- Job: the cyan lamp window at the left end of a slot across a floor robot's front. It spreads the light of lamps behind it.
- Datum: robot centre line and floor; y outward, z up, in mm.
- Slot in the body wall: lower edge at z 115.5 out to y 106, then a smooth curve through (138, 124), (147.5, 141) and (138.5, 148.5), then straight to (101, 138.5).
- Body face: flat to about y 98, then a crease of radius 20 that turns 27 degrees into an arc of radius 340. It leans inward 2 in 110.
- Behind: a black carrier whose seat follows the face, 2.05 deep. It leaves a rim of about 2 round the light opening.
- Inboard neighbour: a dark strip that ends on the line (90, 116.2) to (71, 135.5).
- Indoors; light knocks from parcels.
- 600 a year.

The lens has to look like part of the body while it turns a corner, so its outer face is the body's own surface: flat, crease, arc and lean. Sheet would have to be bent round the crease and rolled beyond it, then trimmed. Injection moulding gives the shape and the edge in one shot, and the part is small enough for a modest tool.

Polycarbonate, tinted cyan, takes knocks that would crack acrylic. The tint only colours the light, and both faces are smooth, so it must be a light-diffusing grade: through a clear one the lamps would show as separate dots.

The wall is 2 mm throughout. With 0.05 mm of adhesive on the 2.05 mm seat, the lens lies flush with the body. An even wall also keeps sink marks out of a visible face.

The outline stays at least 0.6 mm inside the slot, so that the lens enters without touching the body's trimmed edge. Its inner end slants much as the dark strip does, with about 3 mm of black carrier showing between them. The upper corner there is rounded to 3 mm. The margin outside the light opening is the bonding surface, so no clips are needed.

The part in FreeCAD (millimetres):

```python
"""Left lens, on the robot's own left. The front is toward -x, and outward is -y here."""

import math
import FreeCAD as App
import Part
from FreeCAD import Vector

BODY = 250
CORNER_R = 340
CORNER_OFF = 52.3  # each arc's centre lies this far beyond the middle, in x and y
CREASE_R = 20
SHELL_ROWS = [(0, 50), (2, 160), (27, 175), (41, 176.5), (47, 182)]  # inset and height
SHELL_Z, SHELL_TOP = SHELL_ROWS[0][1], SHELL_ROWS[-1][1]
LEAN = (SHELL_ROWS[1][0] - SHELL_ROWS[0][0]) / (SHELL_ROWS[1][1] - SHELL_Z)
VISOR_Z = (115.5, 138.5)
VISOR_TIP = [(106, 115.5), (138, 124), (147.5, 141), (138.5, 148.5), (101, 138.5)]  # y and z, round the end of the slot
LENS_EDGE = [(96, 114), (160, 114), (160, 154), (80, 131)]
LENS_T = 2


def line(a, b):
    return Part.LineSegment(a, b).toShape()


def arc(a, b, c):
    return Part.Arc(a, b, c).toShape()


def rounded(before, corner, after, radius):
    """Start, middle and end of the arc that rounds a corner."""
    u, v = (before - corner).normalize(), (after - corner).normalize()
    half = u.getAngle(v) / 2
    reach = radius / math.tan(half)
    middle = corner + (u + v).normalize() * (radius / math.sin(half) - radius)
    return corner + u * reach, middle, corner + v * reach


def plan(inset, crease=CREASE_R):
    flat, r = BODY - inset, CORNER_R - inset
    crown = r / math.sqrt(2) - CORNER_OFF
    # centre of the crease's arc, which touches both the flat and the corner arc
    x = flat - crease
    y = math.sqrt((r - crease) ** 2 - (x + CORNER_OFF) ** 2) - CORNER_OFF
    turn = math.atan2(y + CORNER_OFF, x + CORNER_OFF)
    mx, my = x + crease * math.cos(turn / 2), y + crease * math.sin(turn / 2)
    ex, ey = x + crease * math.cos(turn), y + crease * math.sin(turn)
    edges = []
    for quarter in range(4):
        spin = App.Rotation(Vector(0, 0, 1), 90 * quarter)
        p = [spin.multVec(Vector(px, py, 0)) for px, py in (
            (flat, -y), (flat, y), (mx, my), (ex, ey), (crown, crown), (ey, ex), (my, mx), (y, flat))]
        edges += [line(p[0], p[1]), arc(p[1], p[2], p[3]), arc(p[3], p[4], p[5]), arc(p[5], p[6], p[7])]
    return Part.Wire(edges)


def stacked(rows, crease=CREASE_R):
    """The plan, lofted through rows of inset and height."""
    return Part.makeLoft([plan(inset, crease).translated(Vector(0, 0, z)) for inset, z in rows], True, True)


def behind_wall(depth):
    """All that lies deeper than this behind the shell's upright face."""
    return stacked([(depth + LEAN * (z - SHELL_Z), z) for z in (SHELL_Z, SHELL_TOP)], CREASE_R - depth)


def visor_outline(grow=0):
    """The slot across the front, in y and z."""
    tip = [Vector(0, y, z) for y, z in VISOR_TIP]
    edges = []
    heading = 0
    for a, b in zip(tip[:3], tip[1:4]):
        # each arc sets off along the end of the one before
        chord = b - a
        angle = math.atan2(chord.z, chord.y)
        bulge = chord.Length / 2 * math.tan((angle - heading) / 2)
        middle = (a + b) * 0.5 + Vector(0, math.sin(angle), -math.cos(angle)) * bulge
        edges.append(arc(a, middle, b))
        heading = 2 * angle - heading
    start, middle, end = rounded(tip[3], tip[4], Vector(0, 0, VISOR_Z[1]), 30)
    edges += [line(tip[3], start), arc(start, middle, end)]
    mirrored = [e.mirror(Vector(0, 0, 0), Vector(0, 1, 0)) for e in reversed(edges)]
    top = line(end, Vector(0, -end.y, VISOR_Z[1]))
    bottom = line(Vector(0, -tip[0].y, VISOR_Z[0]), tip[0])
    slot = Part.Face(Part.Wire(edges + [top] + mirrored + [bottom]))
    if grow:
        slot = slot.makeOffset2D(grow)
    return slot.Faces[0]


def lens_outline(side):
    points = [Vector(0, side * y, z) for y, z in LENS_EDGE]
    corners = [rounded(points[i - 1], points[i], points[(i + 1) % len(points)], 3) for i in range(len(points))]
    edges = []
    for i, corner in enumerate(corners):
        edges += [line(corners[i - 1][2], corner[0]), arc(*corner)]
    edge = Part.Face(Part.Wire(edges))
    return visor_outline(-0.6).common(edge).Faces[0]


def from_front(outline):
    """An outline in y and z, drawn out along x through the front wall."""
    return outline.translated(Vector(-BODY - 10, 0, 0)).extrude(Vector(70, 0, 0))


side = -1

part = behind_wall(0).common(from_front(lens_outline(side)))
part = part.cut(behind_wall(LENS_T))

result = part
Part.show(result)
```
